The housing of a water-cooled spindle motor joins two end shields and forms the jacket's outer wall. Datum: rear face, forward positive, in mm.

- Shield faces at 0 and 115, both 92 across. Spigots: rear 74.99 × 6.5, front 73.99 × 4. Six M4 × 16 screws each on 82, first 30° from top, enter by up to 10.4. Each shield has a 2.5 dowel at the bottom, radius 41, 4 long.
- Cooling sleeve, 73.94 across, 8.1 to 109.4, slid in from behind. Its O-rings, 74.8 across when free, end at 16 and 103.5. A 2.5 pin at 10.8, bottom, reaches radius 41 and takes 0.83 Nm. Leaks past the O-rings must show outside; at each end an end O-ring between spigot and sleeve keeps them off the winding.
- Water at 4 bar through two aluminium port bosses, 45° either side of top: at 22 on the left, seen from behind, and at 95.5 on the right. Feet 23.9 across, pilots 9.9 × 3.
- A connector foot, 25 wide, lies 41.6 above the axis back from 18.
- The 350 V motor's protective earth runs from the rear shield through the housing to the front one.

Cutting-fluid spray; 100 a year.

The two spigots must share one axis, so both bores are cut in one setting, after the bosses are welded on and have done their distorting. 6061 welds to the bosses and turns easily; anodising and paint protect it. The end faces and the spigots' seats are masked and stay bare: they carry the earth, and the film would take some 0.015 off a bore in which the spigot has only 0.01 of play.

It is a tube 92 across and 115 long, with a 74 mm bore and a 9 mm wall that holds the M4 threads, 12 deep. The rear bore is 75, so the O-rings pass the keyway there uncut. Reliefs of 75.2 with sloped sides do the same at the two 5 mm waterways.

A keyway 2.6 wide at the bottom of each end clocks the shields. The rear one is 12.1 deep and also stops the sleeve's pin. A 2 mm weep hole from each keyway lets a leak show.

Bosses stand on 24 mm flat seats, 44 from the axis. A flat at 41.5 clears the connector's foot. The wall there is about 4 mm at its thinnest where water presses, and 4 bar gives about 4 MPa.

The part in build123d (millimetres):

```python
"""Motor housing, drawn along Z from its rear face forward, with X upward.

Stations (X_... and PORTS) count from a point 188 ahead of the rear face: add 188 for the brief's places.
"""

from dataclasses import dataclass, field
from math import cos, radians, sin
from build123d import *

EDGE = 0.3  # broken edge
LEAD = 0.5  # lead-in on seats and spigots
PITCH = {2.5: 0.45, 3: 0.5, 4: 0.7, 5: 0.8}
ON_BASE = (Align.CENTER, Align.CENTER, Align.MIN)
HANGING = (Align.CENTER, Align.CENTER, Align.MAX)


def polar(radius, angle):
    return radius * cos(radians(angle)), radius * sin(radians(angle))


def bolt_circle(diameter, count, first=0.0):
    return [polar(diameter / 2, first + 360 * k / count) for k in range(count)]


@dataclass
class Turned:
    """Size table of a turned piece. Steps are (diameter, station where it ends), from the rear face forward; a cone has two diameters."""

    rear: float
    outside: list
    inside: list = field(default_factory=list)
    edge: float = EDGE  # chamfer on every outer corner
    leads: dict = field(default_factory=dict)  # other chamfers, by (diameter, station)
    grooves: list = field(default_factory=list)  # (root diameter, from, to)
    recesses: list = field(default_factory=list)  # the same, in the bore

    @property
    def length(self):
        return self.outside[-1][1] - self.rear

    def z(self, station):
        return station - self.rear

    def contour(self, bore=False):
        """(radius, z) along the outside or the bore, with its chamfers."""
        steps, way = (self.inside or [(0, self.outside[-1][1])], -1) if bore else (self.outside, 1)
        sizes = [d if isinstance(d, tuple) else (d, d) for d, _ in steps]
        stations = [self.rear, *(x for _, x in steps)]
        points = []
        for k, (start, end) in enumerate(sizes):
            before = sizes[k - 1][1] if k else start - way * 100
            after = sizes[k + 1][0] if k + 1 < len(sizes) else end - way * 100
            for d, beside, x, inward in ((start, before, stations[k], 1), (end, after, stations[k + 1], -1)):
                rise = way * (d - beside) / 2
                cut = min(self.leads.get((d, x), self.edge), 0.6 * rise) if d and rise > 0 and start == end else 0
                pair = [(d / 2 - way * cut, self.z(x)), (d / 2, self.z(x) + inward * cut)]
                for point in pair[::inward]:
                    if not points or point != points[-1]:
                        points.append(point)
        return points

    def section(self):
        """The half section, ready to be revolved about Z."""
        with BuildSketch(Plane.XZ) as half:
            Polygon(*self.contour(), *reversed(self.contour(bore=True)), align=None)
            for root, start, end in self.grooves:
                with Locations((root / 2, self.z(start))):
                    Rectangle(50, end - start, align=Align.MIN, mode=Mode.SUBTRACT)
            for root, start, end in self.recesses:
                with Locations((0, self.z(start))):
                    Rectangle(root / 2, end - start, align=Align.MIN, mode=Mode.SUBTRACT)
        return half.sketch


DOWEL_ROOM_D = 2.6
MOTOR_D = 92
X_HOUSING_FRONT = -73
X_HOUSING_REAR = -188
JACKET_D = 74
SHIELD_PILOT_D = 75
CASE_SCREW = 4
CASE_TAP_DEPTH = 12
CASE_CIRCLE = 82
CASE_HOLES = bolt_circle(CASE_CIRCLE, 6, 30)
X_KEY_PIN = -177.2  # stands out of the sleeve into the rear keyway: it clocks and stops the sleeve, and takes the stator's torque
X_REAR_KEYWAY, X_FRONT_KEYWAY = X_KEY_PIN + DOWEL_ROOM_D / 2, -81  # their floors
WEEP_D, X_WEEPS = 2, (-182, -79)  # drain the keyways, and with them the room between a jacket O-ring and its end O-ring
PORTS = ((-92.5, 45), (-166, -45))  # station, and angle from the top, clockwise seen from behind
BOSS_SEAT_R = 44
BOSS_SEAT_D = 24
BOSS_PILOT_D = 10
BOSS_PILOT_L = 3
WATERWAY_D = 5
PORT_RELIEF_D, PORT_RELIEF_W, PORT_RAMP = 75.2, 5.4, 1.2  # lets the O-rings slide past the waterways uncut, as the wider rear bore does at its keyway


def port_relief(station):
    start, end = station - PORT_RELIEF_W / 2, station + PORT_RELIEF_W / 2
    return [(JACKET_D, start - PORT_RAMP), ((JACKET_D, PORT_RELIEF_D), start), (PORT_RELIEF_D, end), ((PORT_RELIEF_D, JACKET_D), end + PORT_RAMP)]


HOUSING = Turned(
    X_HOUSING_REAR,
    outside=[(MOTOR_D, X_HOUSING_FRONT)],
    inside=[(SHIELD_PILOT_D, X_REAR_KEYWAY), ((SHIELD_PILOT_D, JACKET_D), X_REAR_KEYWAY + PORT_RAMP), *(step for x, _ in sorted(PORTS) for step in port_relief(x)), (JACKET_D, X_HOUSING_FRONT)],
    edge=LEAD,
)
PAD_H, X_PAD_END = 41.5, -169  # flat on housing and shield


def drilled(diameter, depth, lead=0.0):
    """A hole from the current locations downward, with a chamfer at its mouth."""
    Cylinder(diameter / 2, depth, align=HANGING, mode=Mode.SUBTRACT)
    if lead:
        Cone(diameter / 2, diameter / 2 + lead, lead, align=HANGING, mode=Mode.SUBTRACT)


def pilot_depth(size, depth):
    return depth + 3 * PITCH[size]


def tapped(size, depth):
    """A blind metric thread and the tap drill's hole beyond it."""
    drilled(size, depth)
    drilled(size - PITCH[size], pilot_depth(size, depth))


def front_face(z):
    return Plane.XY.offset(z)


def rear_face(z=0.0):
    return Plane((0, 0, z), x_dir=(1, 0, 0), z_dir=(0, 0, -1))


def radial(radius, z, angle=0.0):
    """Tangent plane of a round piece, looking outward."""
    return Plane((*polar(radius, angle), z), x_dir=(0, 0, 1), z_dir=(*polar(1, angle), 0))


def elbow_pad(z_end):
    """The flat under the connector elbow, from the rear face to z_end."""
    with Locations((PAD_H, 0, 0)):
        Box(MOTOR_D, MOTOR_D, z_end, align=(Align.MIN, Align.CENTER, Align.MIN), mode=Mode.SUBTRACT)


with BuildPart() as housing:
    revolve(HOUSING.section(), Axis.Z)
    with Locations(front_face(HOUSING.length), rear_face()):
        with Locations(*CASE_HOLES):
            tapped(CASE_SCREW, CASE_TAP_DEPTH)
    for face, depth in ((rear_face(), X_REAR_KEYWAY - X_HOUSING_REAR), (front_face(HOUSING.length), X_HOUSING_FRONT - X_FRONT_KEYWAY)):
        with BuildSketch(face):
            SlotCenterToCenter(CASE_CIRCLE, DOWEL_ROOM_D)
            Rectangle(MOTOR_D, MOTOR_D, align=(Align.MIN, Align.CENTER), mode=Mode.SUBTRACT)
        extrude(amount=-depth, mode=Mode.SUBTRACT)
    with Locations(*(radial(MOTOR_D / 2, HOUSING.z(x), 180) for x in X_WEEPS)):
        drilled(WEEP_D, (MOTOR_D - CASE_CIRCLE) / 2)
    elbow_pad(HOUSING.z(X_PAD_END))
    with Locations(*(radial(BOSS_SEAT_R, HOUSING.z(x), angle) for x, angle in PORTS)):
        Cylinder(BOSS_SEAT_D / 2, MOTOR_D / 2, align=ON_BASE, mode=Mode.SUBTRACT)
        drilled(BOSS_PILOT_D, BOSS_PILOT_L + LEAD)
        drilled(WATERWAY_D, BOSS_SEAT_R)

result = housing.part
```
